An android's upper lip is moved from behind by a lever on each side; this is the left one. Datum: where its crosswise pivot axis meets the head's mid-plane.

- Pivot: a 4 mm shoulder screw; hub room from 19.2 to 28.5 mm out.
- Link: a 2 mm screw 8 mm behind and 14.5 mm above the axis, its seat 32 mm out. Up to 40 N.
- Skin: a steel stud, 5 mm across and 1.3 high, 9 mm out, 29 mm ahead and 11 mm below, facing back into the head and turned about 9° from straight. A 5 x 2 mm magnet must hold it. The face is pulled off straight forward.
- In the way: a row of teeth, its gum's top 7.5 mm below the axis. It reaches 16 mm to each side, and 24 mm ahead in the middle.
- Swing: 6° up, 3° down.
- 100 a year.

A straight stem from hub to stud would cut into the end of the gum. So the stem goes forward above the gum, curves inward round the row, and meets the pad's extension 7 mm above the stud; from there a flat strap drops in front of the teeth.

The stem is 7 x 6 mm at the hub, where the bending is largest, and slims to 4.2 x 4.5 mm at its foot. Its section turns by 45° on the way, so it keeps its thickness through the curve.

The pad is 7.6 mm across. A 5.2 mm cup takes the stud's shear, the magnet sits behind it, and the cup is opened straight forward so that the face comes off without catching.

The hub is reamed to 4 mm. Its crank, 3.5 mm thick, has a boss that reaches out to the link. Sintered PA12 makes this twisted shape without tools.

CAD program (CadQuery, mm):

```python
"""Left upper lip lever, drawn in the head's coordinates: x to the head's left, y back, z up. The brief's datum lies at (0, -54, -41)."""

import math
import cadquery as cq

SKIN = 2.5
HEAD_ROWS = [  # z, half width, y of the front, of the widest line and of the back, fullness of the front
    (-96, 0, -67, -67, -67, 2), (-93, 15, -77, -62, -44, 2), (-86, 29, -83, -52, -12, 2), (-75, 43, -84, -37, 26, 2.1),
    (-60, 54, -85, -23, 58, 2.2), (-42, 61, -85, -13, 78, 2.6), (-22, 65, -82, -6, 90, 3), (0, 67, -78, 0, 96, 3.2),
    (22, 69, -80, 6, 99, 3), (45, 69, -78, 12, 97, 2.6), (65, 65, -70, 14, 89, 2.4), (85, 54, -54, 16, 75, 2.3),
    (100, 36, -31, 17, 56, 2.2), (108, 0, 17, 17, 17, 2)]
HEAD_CENTRE_Y, HEAD_HALF_W, HEAD_HALF_D = 8, 69, 90
SWELLS = [  # x, z, half width, half height, height: cheeks, chin, the fold above it, muzzle, eye sockets, brow ridges
    (33, -28, 17, 16, 2), (0, -84, 16, 8, 1.5), (0, -72, 13, 5, -1.2), (0, -56, 19, 12, 1.5), (18, 0, 7, 9, -2.6),
    (32, 10, 15, 6, -0.9), (31, -13, 14, 4, -0.6), (47, -1, 6, 8, -0.6), (31, 21, 17, 6, 0.8)]
STUD = (5, 1.3)
MAGNET = (5, 2)
PAD_D, PAD_T, PAD_GAP = 7.6, STUD[1] + MAGNET[1] + 0.8, 0.3  # a pad's face stays clear of the skin
HORN_FACE = 15.5
WALL_X = 19
PLAY = 0.2
PIVOT_HOLE = 4
HUB_D = 7
ARM_T = 3.5
PIN_PILOT = 1.6
EYE_X = 31
UPPER_LIP_PIVOT = (-54, -41)
FRONT_SEAT = 16.5
LIP_HUB = (WALL_X + PLAY, 28.5)
PIN = (-46, -26.5)
KNEE = (17, -72, -43)
PAD = (9, -52)  # x, z on the skin
FOOT = -7  # the stem meets the pad so far from its middle
STEM_W = 4.2
STEM = [(7, 6, 0), (STEM_W, 5.5, 30), (STEM_W, 4.5, 45)]  # the stem's sections at hub, knee and foot: width, height, degrees turned inward


def strap(workplane, start, end):
    """The outline of a lever: two circles (u, v, radius), joined by tangents."""
    (u, v, r), (p, q, s) = start, end
    heading, spread = math.atan2(q - v, p - u), math.acos((r - s) / math.hypot(p - u, q - v))

    def rim(a, b, c, angle):
        return a + c * math.cos(heading + angle), b + c * math.sin(heading + angle)

    return (
        workplane.moveTo(*rim(u, v, r, spread))
        .threePointArc(rim(u, v, r, math.pi), rim(u, v, r, -spread))
        .lineTo(*rim(p, q, s, -spread))
        .threePointArc(rim(p, q, s, 0), rim(p, q, s, spread))
        .close()
    )


def curve(rows):
    """Natural cubic spline through rows; gives the other columns for a value of the first."""
    xs, bends, ups = [r[0] for r in rows], [[0] * (len(rows[0]) - 1)], [0]
    for a, b, c in zip(rows, rows[1:], rows[2:]):
        p, q = b[0] - a[0], c[0] - b[0]
        pivot = 2 * (p + q) - p * ups[-1]
        bends.append([(6 * ((w - v) / q - (v - u) / p) - p * m) / pivot for u, v, w, m in zip(a[1:], b[1:], c[1:], bends[-1])])
        ups.append(q / pivot)
    bends.append(bends[0])
    for k in range(len(rows) - 2, 0, -1):
        bends[k] = [m - ups[k] * n for m, n in zip(bends[k], bends[k + 1])]

    def at(x):
        k = min(max(sum(v <= x for v in xs) - 1, 0), len(xs) - 2)
        step = xs[k + 1] - xs[k]
        t = min(max((x - xs[k]) / step, 0), 1)
        return [(1 - t) * u + t * v + step ** 2 / 6 * (((1 - t) ** 3 - 1 + t) * m + (t ** 3 - t) * n) for u, v, m, n in zip(rows[k][1:], rows[k + 1][1:], bends[k], bends[k + 1])]
    return at


def bell(*u):
    return math.exp(-sum(v * v for v in u))


HEAD_MID, HEAD_HALF_H = (HEAD_ROWS[-1][0] + HEAD_ROWS[0][0]) / 2, (HEAD_ROWS[-1][0] - HEAD_ROWS[0][0]) / 2
latitude = lambda z: math.degrees(math.asin((z - HEAD_MID) / HEAD_HALF_H))
head_row = curve([(latitude(r[0]), *r[1:]) for r in HEAD_ROWS])


def swelling(rows, x, z):
    return sum(high * bell((x - centre) / wide, (z - level) / tall) for at, level, wide, tall, high in rows for centre in {at, -at})


def underside(x, y, z):
    """The y of the skin's inside before sunk() moves it in by the skin's thickness; it follows only the broad forms. y: that of the plain head."""
    return y - swelling(SWELLS + [(0, -25, 8, 11, 10), (EYE_X - 12, -2, 6, 7, -4), (EYE_X + 12, -1, 6, 7, -2)], x, z)


def sunk(point, depth):
    """A point of the head's surface, moved in by depth."""
    centre, halves = (0, HEAD_CENTRE_Y, HEAD_MID), (HEAD_HALF_W, HEAD_HALF_D, HEAD_HALF_H)
    return tuple(c + (v - c) * (1 - depth / h) for v, c, h in zip(point, centre, halves))


def under_skin(x, z):
    """The plane that touches the skin's inside at x, z; its normal points into the head."""
    def spot(u, w):
        u, w = u / (1 - SKIN / HEAD_HALF_W), HEAD_MID + (w - HEAD_MID) / (1 - SKIN / HEAD_HALF_H)
        half, front, mid, _, full = head_row(latitude(w))
        return cq.Vector(*sunk((u, underside(u, mid - (mid - front) * (1 - abs(u / half) ** full) ** (1 / full), w), w), SKIN))
    across = spot(x + 2, z) - spot(x - 2, z)
    return cq.Plane(spot(x, z), across, (spot(x, z + 2) - spot(x, z - 2)).cross(across))


def stem(*points):
    """A lever's arm, lofted through (point, section)."""
    sections = []
    for at, (width, height, turn) in points:
        c, s = math.cos(math.radians(turn)), math.sin(math.radians(turn))
        plane = cq.Plane(at, (c, -s, 0), (-s, -c, 0))
        section = cq.Sketch().rect(width, height).vertices().fillet(1).reset().faces().val()
        sections.append(section.moved(cq.Location(plane)).outerWire())
    return cq.Workplane(obj=cq.Solid.makeLoft(sections))


x0, x1 = LIP_HUB
pin_x = FRONT_SEAT + HORN_FACE
pad = under_skin(*PAD)
foot = pad.toWorldCoords((0, FOOT, PAD_T - 1.2)).toTuple()

# Hub, crank, and a stem that ends in the pad for the skin's anchor
part = stem(*zip((((x0 + x1) / 2, *UPPER_LIP_PIVOT), KNEE, foot), STEM))
part = part.union(cq.Workplane(pad).workplane(offset=PAD_GAP).circle(PAD_D / 2).extrude(PAD_T - PAD_GAP))
part = part.union(
    strap(cq.Workplane(pad).workplane(offset=1), (0, 0, PAD_D / 2 - 0.2), (0, FOOT, 2.8)).extrude(PAD_T - 1.1)
)
part = part.union(cq.Workplane("YZ", origin=(x0, *UPPER_LIP_PIVOT)).circle(HUB_D / 2).extrude(x1 - x0))
part = part.union(
    strap(cq.Workplane("YZ").workplane(offset=x1 - ARM_T), (*UPPER_LIP_PIVOT, HUB_D / 2), (*PIN, 2.6)).extrude(ARM_T)
)
part = part.union(cq.Workplane("YZ", origin=(x1, *PIN)).circle(5.2 / 2).extrude(pin_x - x1))

# The pivot's hole has a lead-in; the pin's has none, where a screw's shoulder must seat
part = (
    part.copyWorkplane(cq.Workplane("YZ", origin=(x1, *UPPER_LIP_PIVOT)))
    .cskHole(PIVOT_HOLE, PIVOT_HOLE + 2 * 0.3, 90, x1 - x0)
    .copyWorkplane(cq.Workplane("YZ", origin=(pin_x, *PIN)))
    .hole(PIN_PILOT, 5)
)

# The seat of a magnet, and before it a cup for the anchor's stud, which takes the shear.
# The cup opens straight forward, the way that the face comes off.
floor = cq.Workplane(pad).workplane(offset=STUD[1])
magnet = floor.circle((MAGNET[0] + 0.1) / 2).extrude(MAGNET[1])
stud = floor.circle((STUD[0] + 0.2) / 2).extrude(-3)
mouth = cq.Solid.extrudeLinear(
    cq.Wire.makeCircle(STUD[0] / 2 + 0.12, floor.plane.origin, floor.plane.zDir), [], cq.Vector(0, -4, 0)
)
result = part.cut(magnet).cut(stud).cut(cq.Workplane(obj=mouth))
```
